- Closes the underside of the box at a robot arm's wrist, and carries a motor driver board, which should come out together with it.
- Datum: the wrist's axis, which runs along y, for x; the middle of the box's width for y; the lid's inner face for height.
- Box: its underside is 80 mm wide and reaches to x = 128. The opening runs from x = -7 to 122 and y = -24 to 30. M3 threads are at x = -14, 44 and 116, y = ±35.
- A sheet gasket lies between.
- Board: 110 x 34 x 1.6 mm, centred at (60, 0), with two 3.2 mm holes 66 mm apart. Solder joints stand out below it.
- Above: the lowest fixed thing in the box is at 15.5 mm.
- IP66; 60 a year.

Board and lid should be one unit, so the lid has two posts on its inner face, 66 mm apart. They are 7 mm thick and 5 mm high: enough to keep the solder joints off the metal, while the board's top, at 6.6 mm, leaves 8.9 mm for its parts and plugs. Their M3 threads run 4.3 mm deep and their core holes stay blind, so no screw opens a way for water.

The plate is 148 x 80 mm and 2.5 mm thick. That covers the opening with a land of at least 6 mm all round for the gasket. Six countersunk M3 screws leave the outside smooth; their heads need 1.9 mm of the thickness.

It is milled from 6061-T6 plate with the posts standing. That costs chips, but saves two pressed-in spacers that could leak or come loose. It is anodised afterwards.

The part in OpenSCAD (millimetres):

```openscad
// Wrist lid.

$fn = 96;

PITCH = 0.5;      // M3
CLEARANCE = 3.4;  // M3
SUNK_HEAD = 2.24; // ISO 10642 head, in thread diameters
DRIVER_SCREW_X = 33;
FOREARM_STEP = 70;
LINK_FACE_Z = 30;
WRIST_X = [-42, 128];
WRIST_HALF_W = FOREARM_STEP - LINK_FACE_Z;
WRIST_LID_SCREWS = [for (x = [-14, 44, 116], y = [-35, 35]) [x, y]];

WRIST_BOARD_AT = 60;
WRIST_POST_H = 5;
WRIST_LID_X = [-20, WRIST_X[1]];
WRIST_LID_R = 5;
WRIST_LID_T = 2.5;

eps = 0.01;

module panel(a0, a1, b0, b1, r) {
    translate([a0 + r, b0 + r])
        offset(r = r)
            square([a1 - a0 - 2 * r, b1 - b0 - 2 * r]);
}

// Holes start at z = 0 and go down.
module drill(d, depth) {
    translate([0, 0, -depth])
        cylinder(d = d, h = depth + eps);
}

// A blind thread; its core hole goes three pitches deeper.
module tap(m, depth) {
    drill(m, depth);
    drill(m - PITCH, depth + 3 * PITCH);
}

module countersink(m, depth) {
    sink = (SUNK_HEAD - 1) * m / 2;
    drill(CLEARANCE, depth + eps);
    translate([0, 0, -sink])
        cylinder(r1 = m / 2, r2 = SUNK_HEAD * m / 2 + eps, h = sink + eps);
}

module at_posts() {
    for (way = [-1, 1])
        translate([WRIST_BOARD_AT + way * DRIVER_SCREW_X, 0, WRIST_POST_H])
            children();
}

difference() {
    union() {
        translate([0, 0, -WRIST_LID_T])
            linear_extrude(WRIST_LID_T)
                panel(WRIST_LID_X[0], WRIST_LID_X[1], -WRIST_HALF_W, WRIST_HALF_W, WRIST_LID_R);
        at_posts()
            translate([0, 0, -WRIST_POST_H - eps])
                cylinder(r = 3.5, h = WRIST_POST_H + eps);
    }
    at_posts() tap(3, 4.3);
    for (p = WRIST_LID_SCREWS)
        translate([p[0], p[1], -WRIST_LID_T])
            rotate([180, 0, 0])
                countersink(3, WRIST_LID_T);
}
```
